Two 6 mm cables follow a stacker's fork carriage over this wheel, next to chains that bend at a radius of 62 mm to their middle; to keep pace and hang in line with the chains, the cables must bend at that same radius. The cables run side by side at a pitch of 11 mm. The wheel turns freely on a fixed steel sleeve of 45 mm diameter, between shoulders 24.75 mm apart, and a guard passes 71 mm above the axis. It makes about two turns per lift, carries only the cables' own weight, and should need no grease. Production is 200 trucks a year with one wheel each.

With so little load and speed, a bearing would be wasted. Acetal runs dry on steel, so the wheel is its own bearing and is turned from rod in one piece.

The groove floor is 118 mm in diameter: 59 mm radius plus half a 6 mm cable gives the required 62 mm. Two grooves, 8 mm wide, are centred 11 mm apart. That leaves each cable 2 mm of side play and a 3 mm rib between them. The rim is 134 mm, so the grooves are 8 mm deep, a cable lies fully inside, and the guard clears the rim by 4 mm.

The bore is 45.3 mm. Its 0.3 mm of play is there for the cold: warmth widens the bore, but acetal shrinks more than steel, and 40 °C of cooling takes up about 0.18 mm. A width of 24 mm gives 0.75 mm between the shoulders. Grooves and bore are cut in one chucking, so that they run true to each other.

The part in build123d (millimetres):

```python
"""Cable sheave."""

from build123d import *

RING_D = 45
SHEAVE_WIDE = 24
SHEAVE_ROOT = 118
SHEAVE_RIM = 134
SHEAVE_GROOVE = 8
SHEAVE_PITCH = 11


def lathe(*corners, mode=Mode.ADD, place=Location()):
    """Revolves a half section, given as (diameter, z), about z."""
    with BuildSketch(Plane(place * Plane.XZ.location)) as section:
        Polygon(*[(d / 2, z) for d, z in corners], align=None)
    revolve(section.sketch, place.z_axis, mode=mode)


face, near, far = SHEAVE_WIDE / 2, (SHEAVE_PITCH - SHEAVE_GROOVE) / 2, (SHEAVE_PITCH + SHEAVE_GROOVE) / 2
half = [(SHEAVE_RIM, near), (SHEAVE_ROOT, near), (SHEAVE_ROOT, far), (SHEAVE_RIM, far), (SHEAVE_RIM, face), (RING_D + 1.3, face), (RING_D + 0.3, face - 0.5)]
with BuildPart() as sheave:
    lathe(*half, *[(d, -z) for d, z in half[::-1]])

result = sheave.part
```
